On the left of a floor-scrubbing robot, this part ties two base plates together and holds up the deck. Measured from the centre plane (x, to the left), the base plates' top (z) and y rearward, the front plate ends at y = 45 and the rear one starts at 170; their tapped M5 holes lie at x = 99, y = −168, 28, 180 and 208. The deck's underside is at z = 127, with M5 screws from above at x = 133, y = −108, −40, 60 and 195, out of reach from below. A lifting head needs the gap free up to z = 40; outside x = 120 its counterweight needs y = 51 to 144 free up to z = 72, and on the right, where this part's mirror image stands, its motor needs y = 72 to 118 free up to z = 88. Battery fixings reach x = 110 from y = −157 to −15, and a wheel arm swings outside x = 119. The deck presses with up to 600 N; a wheel spring pushes up with 190 N at x = 130, y = −91. A motor cable rises at x = 131, y = −5. The base plates stand on castors, whose wheels touch the floor at y = −182 in front and 230 behind. Make 2,000 a year.

The lower screws lie inboard and the deck's lie outboard, so a Z section reaches both from one web. I laser cut it from 3 mm mild steel, bend it and powder coat it. The web stands at x = 111 to 114, between the battery fixings and the wheel arm.

The lower flange is cut away from y = −158 to 12 for the battery fixings. An arch from y = 44 to 173, 91 mm high, clears the head and leaves 36 mm of web above it. The base plates are held up by the castors, not at the arch's feet, so a load bends that 129 mm span most near its front end. There, at the deck screw at y = 60, 600 N puts 600 × 242 / 412 = 352 N on the rear castor. At a lever of 170 mm the moment is 60 N m and the stress in a 3 × 36 mm section 92 MPa, about two fifths of the steel's 235.

The upper flange takes clinch nuts, since nobody can hold a loose nut there, and a plain hole for the spring seat's screw. A 26 mm notch lets the motor cable through. The web also has a 100 × 44 mm window, and its upper corners are cut back.

CAD program (OpenSCAD, mm):

```openscad
// Left side plate.

$fn = 96;
eps = 0.01;

DECK_Z = 202;

PLATE = 3;
BASE_T = 5;
BASE_Z = 70;
BASE_TOP = BASE_Z + BASE_T;
AXLE_Y = -45;
ARM_X = 130;
ARM_L = 95;
PIVOT_Y = AXLE_Y - ARM_L;
ARM_PAD = [49, 18];
SPRING_Y = PIVOT_Y + ARM_PAD[0];
SIDE_X = 111;
SIDE_FRONT = -177;
SIDE_REAR = 216;
ARCH_Z = 166;
SIDE_SCREWS = [[99, -168], [99, 28], [99, 180], [99, 208]];
DECK_SCREWS = [[133, -108], [133, -40], [133, 60], [133, 195]];
HEAD_BAY = [45, 170];  // between base plate and rear plate; the side plates bridge it
HATCH_YS = [-154, -22];
WHEEL_GROMMET = [131, -5];
CLEAR_5 = 5.5;
CLINCH_5 = 6.4;  // holes for self-clinching nuts

high = DECK_Z - BASE_TOP;
t = PLATE;
bend = 2 * PLATE + 1;  // its origin lies under the inside of the web
arch = ARCH_Z - BASE_TOP;
front = HEAD_BAY[0] - 1;
rear = HEAD_BAY[1] + 3;

function unit(v) = v / norm(v);

// The arc of radius r that rounds corner p between its neighbours a and b.
function arc(a, p, b, r) =
    let (
        u = unit(a - p),
        v = unit(b - p),
        angle = acos(u * v),
        centre = p + unit(u + v) * r / sin(angle / 2),
        start = p + u * r / tan(angle / 2) - centre,
        from = atan2(start.y, start.x),
        turn = sign(cross(v, u)) * (180 - angle),
        steps = ceil($fn * abs(turn) / 360)
    )
    [for (i = [0:steps]) centre + r * [cos(from + turn * i / steps), sin(from + turn * i / steps)]];

// A polygon; a third number rounds that corner.
module profile(points) {
    n = len(points);
    xy = [for (p = points) [p[0], p[1]]];
    polygon([
        for (i = [0:n - 1])
            each len(points[i]) < 3
                ? [xy[i]]
                : arc(xy[(i + n - 1) % n], xy[i], xy[(i + 1) % n], points[i][2])
    ]);
}

module rounded(size, r, at) {
    translate(at) offset(r = r) square([size[0] - 2 * r, size[1] - 2 * r], center = true);
}

// Extrudes a YZ section between two x positions.
module side(start, end) {
    translate([start, 0, 0]) rotate([90, 0, 90]) linear_extrude(end - start) children();
}

module holes(points, d, start, end) {
    for (p = points)
        translate([p[0] - SIDE_X, p[1], start - eps]) cylinder(d = d, h = end - start + 2 * eps);
}

// The bent sheet, with an inner radius of t.
module sheet() {
    translate([0, SIDE_REAR, 0]) rotate([90, 0, 0]) linear_extrude(SIDE_REAR - SIDE_FRONT)
        profile([
            [-18.5, 0], [t, 0, 2 * t], [t, high - t, t], [35, high - t],
            [35, high], [0, high, 2 * t], [0, t, t], [-18.5, t]
        ]);
}

difference() {
    sheet();

    // the head rises into this arch
    side(-30, 30) profile([[front, -1], [rear, -1], [rear, arch, 15], [front, arch, 15]]);

    // room for the straps and the screws of the hatch
    side(-30, 30) profile([[HATCH_YS[0] - 4, -1], [12, -1], [12, bend], [HATCH_YS[0] - 4, bend]]);

    // sloping ends
    side(-30, 40) profile([[SIDE_FRONT - 1, 45], [-116, high - 14], [-116, high + 1], [SIDE_FRONT - 1, high + 1]]);
    side(-30, 40) profile([[SIDE_REAR + 1, 45], [SIDE_REAR - 8, high - 14], [SIDE_REAR - 8, high + 1], [SIDE_REAR + 1, high + 1]]);

    // window at the axle
    side(-1, t + eps) rounded([100, 44], 12, [AXLE_Y - 5, 70]);

    // the motor's lead rises here, well inside the wheel
    side(-1, 40) rounded([26, 2 * bend + 2], 2, [WHEEL_GROMMET[1], high]);

    holes(SIDE_SCREWS, CLEAR_5, 0, t);
    holes(DECK_SCREWS, CLINCH_5, high - t, high);
    holes([[ARM_X, SPRING_Y]], CLEAR_5, high - t, high);
}
```
